- One of two stub pins on which a hydraulic cylinder rocks through 17.5°. Each carries 0.86 MN, and 0.99 MN when the relief valves open.
- Datum: outer face of the supporting plate's boss; depths inward in mm.
- Bronze bush, bored 200: 0 to 100. The pin turns in it.
- Cylinder yoke: socket bored 200, from 101 to 381. The pin is fixed here.
- The yoke has a radial hole for one M20 bolt at depth 220. The bolt's tip reaches to 68 from the pin's axis.
- A cover 50 thick closes the outside, with a central hole of 112.
- The bush is greased through an M16 × 1.5 nipple without taking off the cover.
- Sea water, with anodes connected.
- Needed: four a year.

The pin is a short cantilever out of the yoke. At relief pressure, 0.99 MN acts about 51 mm from the socket's mouth. That is 50 kNm, or 65 MPa in a 199.6 mm pin. 42CrMo4 as tempered, at 30 HRC, is strong enough, and soft enough that hydrogen from the anodes can't crack it.

It stands 279 mm deep in the socket, so the bending is held over a long seat. One M20 thread in its flank, 38 mm deep, takes the yoke's bolt, which only has to stop it turning or sliding out.

The outer end steps down to a 109.6 mm spigot. This passes through the cover and stands 10 mm clear of it, so the nipple can be reached from outside. From there a hole runs down the axis and out to the surface at depth 45, halfway along the bush's seat.

All diameters are round one axis, so it is turned, then ground where it runs.

The part in OpenSCAD (millimetres):

```openscad
/* Trunnion pin. Stands deep in the cylinder's yoke, where a bolt holds it, and turns in the bush of the wing, the plate that supports it; z = 0 is the outer face of the wing and its boss, and depths run toward -z. */

$fn = 192;

MAIN_PIN = 200;
PIN_PLAY = 0.4;
END_PLAY = 1;
BUSH_SEAT = 90;
FLANGE_T = 10;
MAIN_BOSS = [290, 90];
// DIN 3404 button-head nipple
NIPPLE_M = 16;
NIPPLE_PITCH = 1.5;
GREASE_D = 10;
GREASE_DEEP = 190;
WING_Y = 570;
WING_T = 70;
YOKE_SOCKET = 280;
YOKE_BOLT_Y = 420;
YOKE_BOLT_M = 20;
YOKE_BOLT_PITCH = 2.5;  // ISO 261 coarse thread
SPIGOT_D = 110;
SPIGOT_L = 60;
CHAMFER = 4;

WING_FACE = WING_Y + WING_T;
YOKE_Y = WING_FACE - MAIN_BOSS[1] - END_PLAY - FLANGE_T;
length = WING_FACE - YOKE_Y + YOKE_SOCKET - END_PLAY;
eps = 0.1;

// Blind hole down from z = 0, which ends in the drill's point.
module drill(d, depth) {
    point = d / 2 / tan(59);
    rotate_extrude()
        polygon([[0, eps], [d / 2, eps], [d / 2, -depth], [0, -depth - point]]);
}

// Blind tapped hole down from z = 0.
module tap(m, depth, pitch, drilled = undef) {
    drill(m - pitch, is_undef(drilled) ? depth + 3 * pitch : drilled);
    translate([0, 0, -depth])
        cylinder(d = m, h = depth + eps);
}

// From a nipple in the end face at z, down the axis and square out to the bush;
// only a depth beyond GREASE_DEEP, a drill's reach, makes the way out slant.
module grease_way(d, z, depth) {
    fork = z - min(depth, GREASE_DEEP);
    outlet = z - depth;
    way = atan2(d / 2, outlet - fork);
    reach = norm([d / 2, outlet - fork]);

    translate([0, 0, z])
        tap(NIPPLE_M, 15, NIPPLE_PITCH, drilled = z - fork + GREASE_D);
    translate([0, 0, fork])
        rotate([-way, 0, 0])
            translate([0, 0, reach + GREASE_D])
                drill(GREASE_D, reach + GREASE_D);
}

// The main pin and its spigot, with chamfered ends.
module bar() {
    r = (MAIN_PIN - PIN_PLAY) / 2;
    spigot_r = (SPIGOT_D - PIN_PLAY) / 2;
    rotate_extrude()
        polygon([
            [0, -length],
            [r - CHAMFER, -length],
            [r, -length + CHAMFER],
            [r, -END_PLAY],
            [spigot_r, -END_PLAY],
            [spigot_r, SPIGOT_L - CHAMFER],
            [spigot_r - CHAMFER, SPIGOT_L],
            [0, SPIGOT_L]
        ]);
}

difference() {
    bar();
    translate([(MAIN_PIN - PIN_PLAY) / 2, 0, YOKE_BOLT_Y - WING_FACE])
        rotate([0, 90, 0])
            tap(YOKE_BOLT_M, 38, YOKE_BOLT_PITCH);
    grease_way(MAIN_PIN, SPIGOT_L, SPIGOT_L + BUSH_SEAT / 2);
}
```
